If a truck's forks settle on a rack beam, its chains go slack and the mast's inner stage sinks past the carriage. Two stops at the top of that stage must then catch the carriage, before its rollers leave the rails.

- Each stop is carried by a cross tie, 100 mm high. The tie's lower edge is level with the carriage's top at full lift.
- The carriage's side plate is 25 mm thick, centred 212.5 mm from the mast's middle. Its top edge starts 53 mm in front of the tie's face, with a corner of 30 mm radius.
- The rail's flange begins 232 mm from the middle.
- In normal use the carriage arrives at 250 mm/s and must not touch.
- It must be caught within 50 mm above full lift.
- Take 10 kN upward on either stop. 120 a year.

At 250 mm/s the carriage can coast v² / 2g = 3 mm past full lift. The stop's underside sits 12 mm above that point, so normal lifting never touches it, and a slack chain is caught long before 50 mm.

It is a bracket of 25 mm S355 plate that stands out 125 mm from the tie. The side plate's top is flat from 83 mm on, so 42 mm of flat edge meets the stop. With 10 kN at the very tip, the root takes 10,000 × 125 / (25 × 75² / 6) = 53 MPa.

The root is 75 mm high, which fits on the 100 mm tie with room for the weld. The top slopes down to 35 mm at the tip, where there is little bending. The stop is set 5 mm inboard of the side plate, which leaves 12 mm to the rail's flange and still overlaps the plate by 20 mm. Laser cutting gives the finished shape.

CAD program (OpenSCAD, mm):

```openscad
// Carriage stop.

$fn = 96;

HEAVY = 25;

function unit(v) = v / norm(v);

// Points of the arc that rounds the convex corner p between its neighbours
// a and b, listed counter-clockwise.
function rounded(a, p, b, radius) =
    let (
        u = unit(a - p),
        v = unit(b - p),
        half = acos(u * v) / 2,
        centre = p + unit(u + v) * radius / sin(half),
        start = atan2(u[0], -u[1]),
        sweep = 180 - 2 * half,
        steps = ceil($fn * sweep / 360)
    )
    [for (i = [0 : steps])
        let (t = start + sweep * i / steps)
        centre + radius * [cos(t), sin(t)]];

module outline() {
    polygon(concat(
        [[0, 0], [125, 0]],
        rounded([125, 0], [125, 35], [30, 75], 10),
        rounded([125, 35], [30, 75], [0, 75], 20),
        [[0, 75]]
    ));
}

module plate() {
    rotate([90, 0, 90])
        linear_extrude(height = HEAVY, center = true)
            outline();
}

plate();
```
